- The front cover of a robot's pelvis, between turning torso and swinging thighs. It bears knocks only.
- Datum: hip pitch axis y, roll axis x (forward), yaw axis z, crossing at the origin.
- Fixed to a metal hanger with its front face at x = 80 and 8 mm thick. Screws come from behind at (y, z) = (±63, 125) and (±67, 78). The hanger reaches down to z = -26.
- Above: the torso's skin starts at z = 140, an almost round 224 mm across, and turns ±174°.
- Behind: a back cover meets this one at x = -25.
- Beside: thighs with round ends of 70 mm radius, from y = ±84 to ±116, swing about y, 90° forward and 110° back, and roll 25°. The controller narrows these ranges where a thigh would meet the cover.
- It should cover the hip to about 65 mm below the origin, with no screws in view.
- Indoors. 300 a year.

This is a double-curved skin that people see from close by, so I mould it in PC-ABS with a 2.5 mm wall; 300 shots a year suit an aluminium tool. Everything pulls forward along x.

At the top the skin is nearly round and ends at z = 139, so the torso turns over it with a 1 mm gap. Each side is cut away in an arch up to about z = 97, where the thigh swings; what remains below is an apron in front. A border 0.8 mm proud frames the arch, about 12 mm wide above it and 22 mm wide in front.

Four bosses stand on the hanger, with 3.5 mm cores for thread-forming screws from behind, so none shows. They all lie high up, and a push on the apron would bend it in. A thin rib at z = -22 therefore props it against the hanger. At the side seam half the wall runs on as a tongue into the back cover. It stops at z = 126, below the thin neck.

The part in CadQuery (millimetres):

```python
"""Pelvis shell front."""

import math
import cadquery as cq

X = cq.Vector(1, 0, 0)
BOTH = (1, -1)
WAIST = 140
WALL = 2.5
SEAM = 0.3
BOND = 0.1
LAP = 2
LAP_PLAY = 0.2
SIDE_SEAM = -25
# z, half width, back, front, and the outline's powers in front and behind
PELVIS = [(-69, 68, -126, 106, 4.4, 4.4), (-45, 75, -130, 116, 4.4, 4.4), (10, 80, -132, 124, 4, 4), (62, 83, -131, 125, 3.5, 3.5), (84, 99, -126, 122, 2.9, 2.6),
          (104, 115, -117, 118, 2.5, 2.1), (120, 115, -113, 115, 2.5, 2.1), (WAIST - 1, 112, -111, 112, 2.5, 2.1)]
ARCH_BACK, ARCH_FRONT, ARCH_TOP, ARCH_BORDER = -80, 71, 97, (14, 0.8)  # the border's nominal width, and its height
PELVIS_LAP_END = 126  # the shells' lap stops under the waist's neck, where the wall is too thin for a rebate
BOSS_PILOT = 3.5
HANGER_X = (72, 80)
APRON_SCREWS = [(k * y, z) for y, z in ((63, 125), (67, 78)) for k in BOTH]
FAR = 900


def across(z, half, x0, x1, n_front, n_back, slope):
    """The outline at height z: widest at the side seam, from x0 to x1. Both halves lean in from the seam by slope, the draft."""
    edges = []
    for deep, power in ((x1 - SIDE_SEAM, n_front), (x0 - SIDE_SEAM, n_back)):
        lean = min(slope * abs(deep), 0.6 * half)
        turns = [k * math.pi / 200 for k in range(201)]
        rise = [abs(math.sin(t)) ** (2 / power) if 0 < k < 200 else 0 for k, t in enumerate(turns)]
        fine = [complex(SIDE_SEAM + deep * r, (half - lean * r) * math.copysign(abs(math.cos(t)) ** (2 / power), math.cos(t))) for t, r in zip(turns, rise)]
        run = [0]
        for a, b in zip(fine, fine[1:]):
            run.append(run[-1] + abs(b - a))
        points = [fine[0]]
        for k in range(1, 12):
            s = run[-1] * k / 12
            i = sum(r <= s for r in run) - 1
            points.append(fine[i] + (fine[i + 1] - fine[i]) * ((s - run[i]) / (run[i + 1] - run[i])))
        points.append(fine[-1])
        ways = [cq.Vector(way * deep, -lean, 0).normalized() * (run[-1] / 12) for way in BOTH]
        edges.append(cq.Edge.makeSpline([cq.Vector(p.real, p.imag, z) for p in points], tangents=ways, parameters=list(range(13)), scale=False))
    return cq.Wire.assembleEdges(edges)


def closing(row, depth):
    """Rows that close an end over depth: flat, with an edge of that radius."""
    z, half, x0, x1, n_front, n_back = row
    out = []
    for f in (0.12, 0.2, 0.3, 0.4, 0.5, 0.6, 0.7, 0.8, 0.87, 0.93, 0.97, 0.99, 1):
        edge = depth * (1 - f)
        out.append((z + depth * (1 - math.sqrt(1 - f * f)), half - edge, x0 + edge, x1 - edge, n_front, n_back))
    return out


def evened(rows, count):
    """Rows at even steps, on curves that pass through the given ones and never overshoot them."""
    steps = [math.hypot(b[0] - a[0], max(abs(v - u) for u, v in zip(a[1:4], b[1:4]))) for a, b in zip(rows, rows[1:])]
    rates = [[(v - u) / h for u, v in zip(a, b)] for a, b, h in zip(rows, rows[1:], steps)]
    slopes = [rates[0], *([2 * p * q / (p + q) if p * q > 0 else 0 for p, q in zip(a, b)] for a, b in zip(rates, rates[1:])), rates[-1]]
    out = []
    for i in range(count):
        s, k = i * sum(steps) / (count - 1), 0
        while k < len(steps) - 1 and s > steps[k]:
            s, k = s - steps[k], k + 1
        t, h = s / steps[k], steps[k]
        out.append([(1 + 2 * t) * (1 - t) ** 2 * a + t * (1 - t) ** 2 * h * p + t * t * (3 - 2 * t) * b + t * t * (t - 1) * h * q for a, b, p, q in zip(rows[k], rows[k + 1], slopes[k], slopes[k + 1])])
    return out


def neighbours(rows):
    return [(rows[max(k - 1, 0)], row, rows[min(k + 1, len(rows) - 1)]) for k, row in enumerate(rows)]


def pelvis_body(wall=0.0, edge=14, draft=1.5):
    """A smooth solid up z through the rows of the table.
    With wall: the room inside (or, if negative, a body that much larger), which runs past the open end."""
    rows = []
    for a, r, b in neighbours(PELVIS):
        sizes = [r[i] + way * wall * math.hypot(1, (b[i] - a[i]) / (b[0] - a[0])) for i, way in ((1, -1), (2, 1), (3, -1))]
        rows.append((r[0], *sizes, *r[4:]))
    first, *rest, last = rows
    first = (first[0] + wall, *first[1:])
    if wall:
        last = (last[0] + 1, *last[1:])
    rows = neighbours(evened([*closing(first, edge - wall), *rest, last], 26))
    wires = []
    for a, r, b in rows:
        steep = min(math.hypot(1, (b[1] - a[1]) / (b[0] - a[0])), 4)
        wires.append(across(*r, math.tan(math.radians(draft)) * steep))
    return cq.Workplane(obj=cq.Solid.makeLoft(wires))


def prism(corners, rounded, radius):
    """A polygon of (x, z) with one rounded corner, right across the pelvis."""
    sketch = (
        cq.Sketch()
        .polygon([*corners, corners[0]])
        .vertices(cq.selectors.NearestToPointSelector((*rounded, 0)))
        .fillet(radius)
    )
    return cq.Workplane("XZ", origin=(0, 300, 0)).placeSketch(sketch).extrude(600)


def bordered_pelvis():
    """A border stands round the arch in which the thigh swings."""
    wide, proud = ARCH_BORDER
    corner = (ARCH_FRONT + wide + 8, ARCH_TOP + wide - 6)
    border = prism([(SIDE_SEAM - 10, -100), (SIDE_SEAM - 10, ARCH_TOP + wide), corner, (corner[0], -100)], corner, 48)
    around = (
        cq.Workplane("XY")
        .box(2 * FAR, 400, 2 * FAR)
        .cut(border, clean=False)
        .cut(pelvis_body(), clean=False)
    )
    return pelvis_body(-proud).cut(around, clean=False)


# The inner half of the wall runs on past the seam, and seats in a rebate of the rear shell
parting = SIDE_SEAM + SEAM
lap = (
    cq.Workplane("YZ", origin=(parting + 1, 0, 0))
    .moveTo(0, PELVIS_LAP_END - LAP_PLAY - FAR)
    .rect(2 * FAR, 2 * FAR)
    .extrude(BOND - 2 * SEAM - LAP - 1)
)
lip = pelvis_body(WALL / 2 + LAP_PLAY / 2).intersect(lap, clean=False)
beyond = (
    cq.Workplane("YZ", origin=(parting, 0, 0))
    .rect(2 * FAR, 2 * FAR)
    .extrude(-FAR)
    .cut(lip, clean=False)
)

# The arch and the hem
hem = PELVIS[0][0] + 4
arch = prism(
    [(-300, hem - 3), (ARCH_BACK, hem + 1), (ARCH_BACK, ARCH_TOP - 1), (SIDE_SEAM, ARCH_TOP + 1), (ARCH_FRONT, ARCH_TOP - 2), (ARCH_FRONT, hem + 1),
     (300, hem - 3), (300, -300), (-300, -300)],
    (ARCH_FRONT, ARCH_TOP - 2),
    26,
)

# Bosses for thread-forming screws that go in from inside, cored down to the wall
room = pelvis_body(WALL)
hollow = room
pins = []
for y, z in APRON_SCREWS:
    at = cq.Vector(HANGER_X[1], y, z)
    inside = cq.Edge.makeLine(at, at + X * 100).intersect(room.val())
    reach = sum(e.Length() for e in inside.Edges())
    r, length = BOSS_PILOT * 1.2, reach + 20
    boss = cq.Solid.makeCone(r, r + length * math.tan(math.radians(0.8)), length, at, X)
    hollow = hollow.cut(cq.Workplane(obj=boss), clean=False)
    r, length = BOSS_PILOT / 2, math.floor(reach)
    pins.append(cq.Solid.makeCone(r, r - length * math.tan(math.radians(0.5)), length, at - X, X))

# props the apron on the hanger
prop = (
    cq.Workplane("YZ", origin=(HANGER_X[1], 0, -22))
    .rect(20, 1.2)
    .workplane(offset=130 - HANGER_X[1])
    .rect(50, 2.2)
    .loft(ruled=True)
)
hollow = hollow.cut(prop, clean=False)

result = (
    bordered_pelvis()
    .cut(beyond, clean=False)
    .cut(arch, clean=False)
    .cut(hollow, clean=False)
)
for pin in pins:
    result = result.cut(cq.Workplane(obj=pin), clean=False)
```
